Design the swinging half of a clamp that keeps a folding drone arm open in flight. Datum is the arm's axis; x points to the side the arm folds toward, y up.

- The arm's collar, 68 mm in diameter, lies in a fixed half shell on the -x side. You close the +x side, over 32 mm of length.
- Hinge: a 5 mm pin at (0, -48), in a fixed slot 12.4 mm wide. The slot's cheeks reach 8 mm round the pin, and it is closed at x = -9. Open by about 100 degrees.
- At (23, 42.5) your part carries a 6 mm cross pin. A bolt head in the closing lever, 13 mm across flats and centred at y = 38.5, wipes over it from outside and pulls with 0.6 kN.
- The lever's underside comes down to y = 48.
- A catch 6 mm thick, at x = 2 to 5, must hook under a ledge at y = 42. Its nose reaches down to y = 37.

In flight the collar pushes outward with up to 3 kN. Outdoor use; 800 a year.

The band is a C of 34 mm inner radius with a 7 mm wall, milled from 6061-T6 and anodised. Hinge pin and draw pin share the 3 kN, about 1.5 kN each.

At the foot the section narrows to a 12 mm lug, which turns in the 12.4 mm slot on a 5.1 mm hole. At the top it grows into a horn up to y = 48, where the lever lies on it. The 6 mm draw pin is held on both sides of a slot 16.4 mm wide, which lets the 13 mm bolt head, 15 mm over its corners, reach the pin's middle.

A pocket in the end face, 11 mm wide, makes the catch's ledge. Its roof is at y = 42.3, which leaves the catch 0.3 mm of play to snap in. Two grooves round the outside, 7 mm wide and 3 mm deep, take out weight and leave 4 mm of wall. At the top the band ends at x = 3, short of the middle, so that it can swing off the collar.

The part in CadQuery (millimetres):

```python
"""Clamp band."""

import math
import cadquery as cq

COLLAR_R = 34
CLAMP_W = 32
CLAMP_LUG_W = 12
CLAMP_PIN_D = 5
BAND_R = 41
BAND_PIVOT = (0, -48)
BAND_LUG_R = 8
LIP_Y = 48
LEVER_TOP_Y = 57
CLAMP_FILLET = 3.3
BAND_END_X, BAND_GROOVE_R, BAND_GROOVE_Z, BAND_GROOVE_ARC, GROOVE_SAW_D = 3, 38, (3, 10), (-42, 22), 40
DRAW_AT, DRAW_PIN_D, DRAW_SLOT_W, DRAW_SLOT_Y = (23, 42.5), 6, 16.4, 29.5
CATCH_AT = (4.5, 52)
CATCH_BARB = 10
CATCH_PLAY = 0.3


def polar(r, degrees):
    return r * math.cos(math.radians(degrees)), r * math.sin(math.radians(degrees))


def round_corners(body, spots, r):
    """Rounds the upright edges of a body that lie nearest the given spots."""
    upright = body.edges("|Z")
    edges = [upright.edges(cq.selectors.NearestToPointSelector((*spot, 0))).val() for spot in spots]
    return body.newObject(edges).fillet(r)


CATCH_POCKET_Y = (36.5, CATCH_AT[1] - CATCH_BARB + CATCH_PLAY)
CATCH_POCKET_X = BAND_END_X + 3

(hx, hy), horn = BAND_PIVOT, DRAW_AT[0] + 5
end_y = math.sqrt(BAND_R**2 - BAND_END_X**2)

half_disc = (
    cq.Workplane("XY")
    .moveTo(BAND_END_X, -end_y)
    .threePointArc((BAND_R, 0), (BAND_END_X, end_y))
    .close()
    .extrude(CLAMP_W / 2, both=True)
)

lip = (
    cq.Workplane("XY")
    .polyline([(BAND_END_X, 20), (horn, 20), (horn, LIP_Y), (BAND_END_X, LIP_Y)])
    .close()
    .extrude(CLAMP_W / 2, both=True)
)
lip = round_corners(lip, [(horn, LIP_Y)], 5)
lip = round_corners(lip, [(BAND_END_X, LIP_Y)], 1)

lug = (
    cq.Workplane("XY")
    .polyline([
        (hx - BAND_LUG_R, hy + 4), (hx - BAND_LUG_R, hy - BAND_LUG_R), (hx + BAND_LUG_R, hy - BAND_LUG_R),
        (hx + BAND_LUG_R, hy), (22, -30), (1, -30), (1, 0.5 - COLLAR_R),
    ])
    .close()
    .extrude(CLAMP_W / 2, both=True)
)
lug = round_corners(lug, [(hx - BAND_LUG_R, hy + 4), (hx - BAND_LUG_R, hy - BAND_LUG_R)], BAND_LUG_R)
lug = round_corners(lug, [(hx + BAND_LUG_R, hy - BAND_LUG_R)], 1)

collar = cq.Workplane("XY").circle(COLLAR_R).extrude(CLAMP_W, both=True)
band = half_disc.union(lip).union(lug).cut(collar)
band = round_corners(band, [(horn, 30), (17, -37), (hx + BAND_LUG_R, hy)], CLAMP_FILLET)

a0, a1 = BAND_GROOVE_ARC
groove_outer_r = BAND_GROOVE_R + GROOVE_SAW_D
groove = (
    cq.Workplane("XY", origin=(0, 0, BAND_GROOVE_Z[0]))
    .moveTo(*polar(groove_outer_r, a0))
    .threePointArc(polar(groove_outer_r, (a0 + a1) / 2), polar(groove_outer_r, a1))
    .tangentArcPoint(polar(BAND_GROOVE_R, a1), relative=False)
    .threePointArc(polar(BAND_GROOVE_R, (a0 + a1) / 2), polar(BAND_GROOVE_R, a0))
    .tangentArcPoint(polar(groove_outer_r, a0), relative=False)
    .close()
    .extrude(BAND_GROOVE_Z[1] - BAND_GROOVE_Z[0])
)
band = band.cut(groove).cut(groove.mirror("XY"))

cheek = (
    cq.Workplane("XY", origin=(0, 0, CLAMP_LUG_W / 2))
    .polyline([
        (hx - 20, hy + 10), (hx + BAND_LUG_R + 2, hy + 10), (hx + 30, hy - 2), (hx + 30, hy - 20), (hx - 20, hy - 20),
    ])
    .close()
    .extrude(CLAMP_W - CLAMP_LUG_W / 2)
)
cheek = round_corners(cheek, [(hx + BAND_LUG_R + 2, hy + 10)], 6)
band = band.cut(cheek).cut(cheek.mirror("XY"))

draw_slot = (
    cq.Workplane("XY")
    .box(BAND_R - DRAW_AT[0], LEVER_TOP_Y + 3 - DRAW_SLOT_Y, DRAW_SLOT_W, centered=(False, False, True))
    .edges("|X")
    .fillet(5)
    .translate((DRAW_AT[0], DRAW_SLOT_Y, 0))
)
catch_pocket = (
    cq.Workplane("XY")
    .box(CATCH_POCKET_X, CATCH_POCKET_Y[1] - CATCH_POCKET_Y[0], 11, centered=(False, False, True))
    .edges("|X")
    .fillet(2.1)
    .translate((0, CATCH_POCKET_Y[0], 0))
)
band = band.cut(draw_slot).cut(catch_pocket)

pivot_hole = cq.Workplane("XY").moveTo(*BAND_PIVOT).circle((CLAMP_PIN_D + 0.1) / 2).extrude(CLAMP_LUG_W / 2, both=True)
draw_hole = cq.Workplane("XY").moveTo(*DRAW_AT).circle(DRAW_PIN_D / 2).extrude(CLAMP_W / 2, both=True)
band = band.cut(pivot_hole).cut(draw_hole)

result = band
```
